- Machined seat for an upright fan motor on a welded furnace lid. It must locate the motor and seal against furnace gas.
- Below: a flat steel lid plate, 25 thick, with a 90 mm hole for the shaft. Bolts may not go through it.
- Above: the motor's flange is 400 in diameter and 18 thick, with a 299.8 spigot standing 5 mm proud. Four M16 bolts sit on a 350 circle.
- A gasket, 2 mm when squeezed, lies between flange and seat.
- Motor, shaft and impeller weigh about 225 kg. Torque is 55 N m, 110 at the peak.
- Warm lid, cooled motor flange.
- Six a year.

No bolt may go through the lid plate, so the motor gets a ring of its own, prepared on the bench and then welded on gas-tight. S235 welds readily to the lid.

The ring is laser cut from 25 mm plate. The thickness is set by thread: an M16 x 45 bolt passes washer, flange and gasket, and still has over 21 mm of engagement. The four tapped holes end at the lid plate, which stays whole beneath them. As they are open to the joint under the ring, an outer weld alone would let furnace gas creep from the bore to the threads and out past the bolts. So the ring also gets an unbroken 5 mm fillet round the foot of its bore, far below the spigot.

The bore is milled to 300 as a register for the spigot, which enters by 3 mm once the gasket is in and stays well clear of the lid.

The outside is 430, so 15 mm shows round the flange and the weld stays clear of the gasket. Its outer edges have a 0.5 mm break for paint.

The model, in CadQuery:

```python
"""Fan stool."""

import cadquery as cq

EDGE_BREAK = 0.5  # ground on the cut edges of large plates before painting, while small ones are tumbled
FAN_PCD = 350
FAN_SPIGOT = 300
STOOL = (FAN_SPIGOT / 2, 215, 25)

result = (
    cq.Workplane("XY")
    .circle(STOOL[1])
    .extrude(STOOL[2])
    .edges("%CIRCLE")
    .chamfer(EDGE_BREAK)
    .faces(">Z")
    .workplane(origin=(0, 0, STOOL[2]))
    .hole(FAN_SPIGOT)
    .polarArray(FAN_PCD / 2, 45, 360, 4)
    .hole(16)
)
```
